Closing the underside of a small servo against mud and splashes, this cover fits a case whose drafted outside measures 59.5 x 28.5 mm at the lower rim and whose opening is 56.3 x 25.3; heights are from the product's underside. The case's rim is at 2.6, a seal 1.3 high lies round the opening under a face at 3.4, and six screw posts end at 3.6, at (±26.15, ±10.65) and (1.4, ±10.65), for 2.2 mm screws with heads 4.6 x 1.3, which must not stand out below, each with a 2.2 x 0.6 O-ring. A circuit board 24.6 wide has to be held with its underside at 3.6, below ledges at 4.5, and the motor's solder tags reach down through it to 2.6; 20,000 covers are needed a year.

The cover has to press a seal evenly, and the posts give it solid stops to do so. It is injection moulded in PA6-GF30, which pays at this volume.

Its flange ends at 2.4, so the seal is squeezed from 1.3 to 1.0 when the pads round the screws meet the posts at 3.6. A lip of 56 x 25, 1.2 thick, enters the case, keeps the seal in place and carries the board's long edges. The middle screws split the 52 mm between the end screws, so the long sides stay down on the seal.

The floor is 1.5 thick and leaves 1.1 under the solder tags. Each counterbore is 1.4 deep and hides the 1.3 head. Above it, a pocket 0.46 deep squeezes the 0.6 O-ring by 23%. The lower edge is bevelled 1.5 in and 1.1 up.

The model, in build123d:

```python
"""Bottom cover."""

from collections import namedtuple
from math import radians, tan
from build123d import *

LENGTH, WIDTH, CORNER = 60, 29, 2
DRAFT = 0.5
ROOT = 0.6
BASE_Z = 2.4
CASE_Z = 2.6
SEAM_Z = 33.5
BASE_BEVEL, BASE_BEVEL_Z = 1.5, 1.1  # round the underside
Mesh = namedtuple("Mesh", "module pinion wheel face z backlash")
MESH_4 = Mesh(0.7, 12, 32, 6, 37.8, 0.07)
OUTPUT_X = 16.8
CENTRE_X = OUTPUT_X - MESH_4.module * (MESH_4.pinion + MESH_4.wheel) / 2
LEAD_IN = 0.3
ROOM_R = 1.3
LIP_L, LIP_W, LIP_T = 56, 25, 1.2  # bottom cover's lip
FLOOR_Z = 1.5
SCREW_INSET = 3.85
SCREW_X, SCREW_Y = LENGTH / 2 - SCREW_INSET, WIDTH / 2 - SCREW_INSET
SCREW_D = 2.2
SCREW_HEAD_D = 4.6
SCREW_SEAT_Z = 1.4
SCREW_CORD = 0.6
BASE_SCREW_X = CENTRE_X
SQUEEZED = 0.77  # a seal's fitted thickness over its free one
BASE_TAPER = (SEAM_Z - CASE_Z) * tan(radians(DRAFT))
BOARD_Z = 3.6
SCREWS = [(sx * SCREW_X, sy * SCREW_Y) for sx in (-1, 1) for sy in (-1, 1)]
BASE_SCREWS = [(BASE_SCREW_X, s * SCREW_Y) for s in (-1, 1)]
FROM_BASE = (Align.CENTER, Align.CENTER, Align.MIN)


def up(z):
    """A sketch plane that extrudes upward from z."""
    return Plane.XY.offset(z)


def down(z):
    """A sketch plane that extrudes downward from z."""
    return Plane((0, 0, z), x_dir=(1, 0, 0), z_dir=(0, 0, -1))


def post_outline(radius, reach, turn=0):
    """The screw posts at one end of the case: round about the screws, and square where they reach into the walls."""
    with BuildSketch() as posts:
        with Locations((SCREW_X - radius, SCREW_Y - radius)):
            Rectangle(radius + reach, radius + reach, align=Align.MIN)
        fillet(posts.vertices().sort_by_distance((0, 0, 0))[0], radius)
        mirror(about=Plane.XZ)
    return posts.sketch.rotate(Axis.Z, turn)


def wall_bosses(x, y, radius, reach):
    """A boss on each side wall, at x and y: round toward the room, and square where it reaches into the wall."""
    with BuildSketch() as bosses:
        with BuildLine():
            ThreePointArc((x - radius, y), (x, y - radius), (x + radius, y))
            Polyline((x + radius, y), (x + radius, y + reach), (x - radius, y + reach), (x - radius, y))
        make_face()
        mirror(about=Plane.XZ)
    return bosses.sketch


def hollow(plane, at, length, width, corner, depth, root=ROOT, draft=DRAFT):
    """The room of a drafted pocket with a rounded floor."""
    with BuildPart() as room:
        with BuildSketch(plane), Locations(at):
            RectangleRounded(length, width, corner)
        extrude(amount=depth, taper=draft)
        fillet(room.edges().group_by(Axis(plane.origin, plane.z_dir))[-1], root)
    return room.part


with BuildPart() as cover:
    with BuildSketch(down(BASE_Z)):
        RectangleRounded(LENGTH - 2 * BASE_TAPER, WIDTH - 2 * BASE_TAPER, CORNER - BASE_TAPER)
    extrude(amount=BASE_Z, taper=DRAFT)
    underside = cover.faces().sort_by(Axis.Z)[0]
    chamfer(underside.edges(), BASE_BEVEL, BASE_BEVEL_Z, reference=underside)
    # the lip enters the case, holds the seal and carries the board under its ledges
    with BuildSketch(up(BASE_Z)):
        RectangleRounded(LIP_L, LIP_W, ROOM_R - 0.1)
    extrude(amount=BOARD_Z - BASE_Z)
    chamfer(cover.edges().group_by(Axis.Z)[-1], LEAD_IN)
    add(hollow(down(BOARD_Z), (0, 0), LIP_L - 2 * LIP_T, LIP_W - 2 * LIP_T, 1, BOARD_Z - FLOOR_Z), mode=Mode.SUBTRACT)
    with BuildSketch(up(FLOOR_Z)):
        add([post_outline(3.2, 1.5, turn) for turn in (0, 180)])
        add(wall_bosses(BASE_SCREW_X, SCREW_Y, 3.2, 1.5))
    extrude(amount=BOARD_Z - FLOOR_Z, taper=DRAFT)
    # counterbores, with pockets for the screws' rings; the middle pair keeps the long sides down on the seal
    with Locations([*SCREWS, *BASE_SCREWS]):
        Cylinder(SCREW_HEAD_D / 2 + 0.1, SCREW_SEAT_Z, align=FROM_BASE, mode=Mode.SUBTRACT)
        Cylinder(SCREW_D / 2 + SCREW_CORD + 0.1, SCREW_SEAT_Z + SQUEEZED * SCREW_CORD, align=FROM_BASE, mode=Mode.SUBTRACT)
        Cylinder(SCREW_D / 2 + 0.05, BOARD_Z, align=FROM_BASE, mode=Mode.SUBTRACT)

result = cover.part
```
